This is the motor-side half of a rail cart's three-stage reducer housing. Datum: output axis at the joint face; x rearward, y up, z toward the motor.

- Shafts at (0, 0), (-101.5, 36.9), (-186.1, 67.7) and (-257.9, 93.9). Their bearings are 100 x 21, 72 x 17, 52 x 15 and 47 x 14, inner faces at z = 66, with 0.3 total float.
- Gears in this half: radius 74 on the second-named shaft to z = 24, and 64.5 on the third to z = 56.
- First and last shafts pass out through seals 55 x 72 x 8 and 20 x 35 x 7, changeable from outside.
- The motor's lantern has a 60 spigot 2.5 long and four M8 screws on 78.
- A hanger plate at z = 104, with a nominal 4 of shims before it, takes M12 bolts at (28.7, 107.2), (-24.1, 121.4), (-108.7, 144) and (-161.5, 158.1).
- Torque reaction: 896 N m.
- Nothing below y = -100.
- Oil-tight; 60 a year.

Grey iron, sand cast, suits a closed shape with bosses at 60 a year, and it bores well. The room tapers from radius 90 at the output to 66 at the input and is 66 deep, which clears the gears by 5 or more. Walls are 9, with 2° of draft.

The joint has a rim 16 thick with nine M8 threads and two 8 mm dowel holes. At the bottom it is cut flat at y = -100, which leaves 10 of sealing face.

Bosses carry the bearing bores out to z = 100. The pockets are 0.15 deeper than the bearings, half the float. Each seal opens outward against a shoulder 4 wide, so it can be changed without splitting the case.

Four posts run from the rim to the hanger's shims, with M12 threads 26 deep. With four more on the other half, the worst bolt sees about 1.9 kN from the torque, which the clamped joint holds by friction.

The part in CadQuery (millimetres):

```python
"""Gear case."""

import math
import cadquery as cq

TREAD_D = 300
FLANGE_H = 20
RAIL = FLANGE_H  # off its track the cart stands on its flanges
AXLE_Z = RAIL + TREAD_D / 2
HOUSING_Z = RAIL + 50
PITCH = {3: 0.5, 4: 0.7, 5: 0.8, 6: 1, 8: 1.25, 10: 1.5, 12: 1.75}
OUTPUT_BEARING = (55, 100, 21)
THIRD_BEARING = (35, 72, 17)
SECOND_BEARING, INPUT_BEARING = (25, 52, 15), (20, 47, 14)  # 6205, 6204; above the oil, so sealed and greased
SHAFT_SEAL = (55, 72, 8)
INPUT_SEAL = (20, 35, 7)
LEAD = 1
SHOULDER = 0.44  # the radius of a bearing's outer shoulder, as a part of its diameter
PINION_TEETH = 18
STAGES = [(3, 54), (2, 72), (1.5, 84)]  # module and teeth of the output, third and second shaft's gear
ROW_ANGLE = 160  # the row of shafts rises 20 degrees toward the front
ROW = [sum(m * (z + PINION_TEETH) / 2 for m, z in STAGES[:k]) for k in range(4)]
ROOM, ROOM_BIG, ROOM_SMALL, CASE_WALL, CASE_FACE = 66, 90, 66, 9, 100
CASE_DRAFT, CASE_FILLET, CASE_RIM, CASE_RIM_T, CASE_BOLT_LINE = 2, 4, 23, 16, 12
BOSS_R = (64, 52, 45, 42)
MOTOR_BOSS_R = 56
POST_R = 17
HANGER_TAP = 26
SEAL_SUNK, SEAL_STOP = 1, 4  # the case's seals go in from outside, so far under the face, against a shoulder so wide
SHAFT_FLOAT = 0.3
POCKET_Z = ROOM + SHAFT_FLOAT / 2  # a pocket's floor lies one bearing's width further out
DOWEL_D = 8
LANTERN_PILOT, LANTERN_PILOT_L, LANTERN_PCD, LANTERN_TAP = 60, 3, 78, 16


def polar(r, angle, at=(0, 0)):
    return at[0] + r * math.cos(math.radians(angle)), at[1] + r * math.sin(math.radians(angle))


def ring_of(pcd, count=4, start=45):
    return [polar(pcd / 2, start + 360 * k / count) for k in range(count)]


def cut_turned(body, section, at):
    """Cut a half section (r, z), turned about a vertical axis, at each point."""
    tool = cq.Workplane("XZ").polyline(section).close().revolve(360, (0, 0), (0, 1))
    for x, y in at:
        body = body.cut(tool.translate((x, y, 0)))
    return body


def holes(body, d, z0, z1, at):
    return body.cut(cq.Workplane("XY", origin=(0, 0, z0)).pushPoints(at).circle(d / 2).extrude(z1 - z0))


def drill_depth(d, depth):
    """How deep a hole is drilled for a thread of that depth."""
    return depth + 3 * PITCH[d]


def tapped(body, d, depth, z, at):
    """Blind tapped holes down from the face at z."""
    core, floor = (d - PITCH[d]) / 2, z - drill_depth(d, depth)
    section = [(0, z), (d / 2, z), (d / 2, z - depth), (core, z - depth), (core, floor), (0, floor - core * math.tan(math.radians(20)))]
    return cut_turned(body, section, at)


SHAFTS = [polar(u, ROW_ANGLE) for u in ROW]  # output, third, second, input
BEARINGS = [OUTPUT_BEARING, THIRD_BEARING, SECOND_BEARING, INPUT_BEARING]
CASE_TAPER = math.degrees(math.asin((ROOM_BIG - ROOM_SMALL) / ROW[3]))
UPPER, LOWER = ROW_ANGLE - 90 + CASE_TAPER, ROW_ANGLE + 90 - CASE_TAPER  # the ways that the case's straight walls face


def on_wall(facing, part, out=CASE_WALL + CASE_BOLT_LINE):
    """A point beside a straight wall, that part of the way from the output end."""
    a, b = polar(ROOM_BIG + out, facing, SHAFTS[0]), polar(ROOM_SMALL + out, facing, SHAFTS[3])
    return a[0] + (b[0] - a[0]) * part, a[1] + (b[1] - a[1]) * part


CASE_SCREWS = [*(polar(ROOM_BIG + CASE_WALL + CASE_BOLT_LINE, a) for a in (-48, 0, 50)), on_wall(UPPER, 0.36), on_wall(UPPER, 1),
               polar(ROOM_SMALL + CASE_WALL + CASE_BOLT_LINE, ROW_ANGLE, SHAFTS[3]), *(on_wall(LOWER, part) for part in (1, 0.58, 0.16))]
CASE_DOWELS = [polar(ROOM_BIG + CASE_WALL + CASE_BOLT_LINE, 25), on_wall(LOWER, 0.8)]
HANGER_BOLTS = [on_wall(UPPER, part) for part in (0, 0.2, 0.52, 0.72)]
LANTERN_SCREWS = [(SHAFTS[3][0] + x, SHAFTS[3][1] + y) for x, y in ring_of(LANTERN_PCD)]


def case_outline(out):
    """The gear room's outline, so much larger all round."""
    big, small = ROOM_BIG + out, ROOM_SMALL + out
    return (
        cq.Workplane("XY")
        .moveTo(*polar(big, LOWER))
        .threePointArc(polar(big, ROW_ANGLE + 180), polar(big, UPPER))
        .lineTo(*polar(small, UPPER, SHAFTS[3]))
        .threePointArc(polar(small, ROW_ANGLE, SHAFTS[3]), polar(small, LOWER, SHAFTS[3]))
        .close()
    )


def boss_outline(bosses):
    sketch = cq.Sketch()
    for at, r in bosses:
        sketch = sketch.push([at]).circle(r).reset()
    return (
        sketch.clean()
        .vertices()
        .filter(lambda v: sum(abs(math.dist(v.toTuple()[:2], at) - r) < 0.01 for at, r in bosses) > 1)
        .fillet(2 * CASE_FILLET)
        .reset()
    )


GEAR_CASE_BOSSES = list(zip(SHAFTS, (*BOSS_R[:3], MOTOR_BOSS_R)))


def inside_corners(body, z):
    """The edges at that z from which a wall rises."""
    solid = body.val()

    def under_wall(edge):
        above = edge.positionAt(0.5) + cq.Vector(0, 0, 1)
        return solid.distance(cq.Vertex.makeVertex(*above.toTuple())) < 0.1

    return body.edges().filter(lambda e: abs(e.Center().z - z) < 0.01 and under_wall(e))


def case_outside(bosses):
    """The outside of half of the gear case."""
    lean, floor, low = math.tan(math.radians(CASE_DRAFT)), ROOM + CASE_WALL, HOUSING_Z - AXLE_Z

    body = case_outline(CASE_WALL).extrude(floor, taper=CASE_DRAFT).faces(">Z").edges().fillet(2 * CASE_FILLET)
    body = body.union(case_outline(CASE_WALL + CASE_RIM).extrude(CASE_RIM_T, taper=CASE_DRAFT))
    body = inside_corners(body, CASE_RIM_T).fillet(CASE_FILLET)
    body = body.union(
        cq.Workplane("XY", origin=(0, 0, ROOM)).placeSketch(boss_outline(bosses)).extrude(CASE_FACE - ROOM, taper=CASE_DRAFT)
    )
    body = inside_corners(body, floor).fillet(CASE_FILLET)
    ground = [(low, 0), (low + ROOM * lean, ROOM), (2 * low, ROOM), (2 * low, 0)]
    body = body.cut(cq.Workplane("YZ").polyline(ground).close().extrude(ROOM_BIG, both=True))  # keeps the housings' ground clearance
    posts = (
        cq.Workplane("XY")
        .pushPoints([polar(-CASE_BOLT_LINE / 2, UPPER, at) for at in HANGER_BOLTS])
        .slot2D(CASE_BOLT_LINE + 2 * POST_R, 2 * POST_R, UPPER)
        .extrude(CASE_FACE, taper=CASE_DRAFT)
    )
    return body.union(posts)


def case_room():
    """The gear room in one half."""
    return case_outline(0).extrude(ROOM, taper=CASE_DRAFT).faces(">Z").edges().fillet(CASE_FILLET)


def case_pockets(through):
    """For each shaft the half section of its bearing's pocket. Those named go on through a shoulder to a seal's seat, which opens outward in the face at that z."""
    pockets = []
    for k, bearing in enumerate(BEARINGS):
        r, relief, floor = bearing[1] / 2, round(SHOULDER * bearing[1]), POCKET_Z + bearing[2]
        edge = [(r + LEAD, ROOM), (r, ROOM + LEAD), (r, floor), (relief, floor)]
        if k in through:
            (_, d, wide), face = through[k]
            way, stop = d / 2 - SEAL_STOP, face - SEAL_SUNK - wide
            pockets.append([*edge, (relief, floor + 1), (way, floor + 1), (way, stop), (d / 2, stop), (d / 2, face - LEAD), (d / 2 + LEAD, face)])
        else:
            pockets.append([*edge, (relief, floor + 2)])
    return pockets


INPUT_FACE = CASE_FACE - LANTERN_PILOT_L
GEAR_CASE_POCKETS = case_pockets({0: (SHAFT_SEAL, CASE_FACE), 3: (INPUT_SEAL, INPUT_FACE)})


def hollow_case(body, pockets):
    body = body.cut(case_room())
    for shaft, edge in zip(SHAFTS, pockets):
        body = cut_turned(body, [(0, edge[0][1]), *edge, (0, edge[-1][1])], [shaft])
    return tapped(body, 12, HANGER_TAP, CASE_FACE, HANGER_BOLTS)


case = hollow_case(case_outside(GEAR_CASE_BOSSES), GEAR_CASE_POCKETS)
case = holes(case, DOWEL_D, 0, CASE_RIM_T, CASE_DOWELS)
case = holes(case, 8, 0, CASE_RIM_T, CASE_SCREWS)
case = holes(case, LANTERN_PILOT, INPUT_FACE, CASE_FACE, [SHAFTS[3]])
case = tapped(case, 8, LANTERN_TAP, CASE_FACE, LANTERN_SCREWS)

result = case
```
